- Five of these hold two plates of a machine's mechanism 80 mm apart. Shafts run in bearings in both plates, so the plates must stand parallel.
- Each plate has a 6.6 mm hole on the pillar's axis. An M6 screw reaches 10.2 mm into the front end and another 20 mm into the rear end.
- For service the mechanism slides out on two tracks, and the two lowest pillars slide on them. In the working position the tracks' tops lie 7.2 mm below these pillars' axes and must not be touched.
- To take the mechanism out, two people lift its 20 kg by the two upper pillars, 98 N on each.
- The pillars also carry the protective earth from plate to plate.
- Indoors, some dust. 2,500 a year, all alike.

Parallel plates need pillars of equal length with square ends. I saw them from 14 mm bright bar and face them to 80 mm on the lathe; the bar's own surface serves as the outside. With 5,000 threads to tap in a year, free-cutting steel 11SMnPb30 pays. Zinc plating keeps rust off and still conducts to earth.

The tracks set the diameter. At 14 mm a pillar centred on its holes clears them by 0.2 mm in the working position, and settles on them once the mechanism is unscrewed. But an M6 screw can shift 0.3 mm off centre in a 6.6 mm hole, so a pillar that sags while it is being fitted would touch its track. The two lowest pillars must therefore be pushed up as far as they go while their screws are tightened; they then clear the tracks by 0.5 mm.

Strength is no issue. Lifted at mid-length, an upper pillar sees 98 × 80 / 4 / 269 mm³ = 7 N/mm². Around the M6 thread 4 mm of wall remains.

The threaded holes are 14 mm deep in front and 24 mm at the rear. That leaves about 4 mm beyond each screw's end, so the screws clamp the plates and don't run aground. Both ends have 0.5 mm chamfers.

CAD program (build123d, mm):

```python
"""Pillar."""

from build123d import *

PILLAR_D, PILLAR_L, PILLAR_TAPS = 14, 80, (14, 24)  # front and rear
RELIEF = (1.1, 0.2)
EDGE = 0.5
LOW = (Align.CENTER, Align.CENTER, Align.MIN)


def lathe(*points):
    """Half a section, as (radius, z), to revolve about z."""
    with BuildSketch(Plane.XZ) as half:
        Polygon(*points, align=None)
    return half.sketch


def stepped(start, *steps, edge=EDGE, relieved=()):
    """Half the section of a shaft that begins at start; each step is (diameter, z of its end). Ends and shoulders are chamfered; those at the levels in relieved have a groove."""
    points = [(0, start), (steps[0][0] / 2 - edge, start), (steps[0][0] / 2, start + edge)]
    for (d, z), (next_d, _) in zip(steps, steps[1:]):
        small, large, way = min(d, next_d) / 2, max(d, next_d) / 2, 1 if next_d > d else -1
        foot = [(small, z - way * RELIEF[0]), (small - RELIEF[1], z - way * RELIEF[0]), (small - RELIEF[1], z)] if z in relieved else [(small, z)]
        rim = [(large - 0.3, z), (large, z + way * 0.3)] if large - small > 0.9 else [(large, z)]
        points += (foot + rim)[::way]
    d, end = steps[-1]
    return lathe(*points, (d / 2, end - edge), (d / 2 - edge, end), (0, end))


def bore(points, d, z0, z1):
    """Holes along z between two levels."""
    with Locations(*[(x, y, min(z0, z1)) for x, y in points]):
        Cylinder(d / 2, abs(z1 - z0), align=LOW, mode=Mode.SUBTRACT)


with BuildPart() as pillar:
    revolve(stepped(0, (PILLAR_D, PILLAR_L)), Axis.Z)
    bore([(0, 0)], 6, 0, PILLAR_TAPS[0])
    bore([(0, 0)], 6, PILLAR_L - PILLAR_TAPS[1], PILLAR_L)

result = pillar.part
```
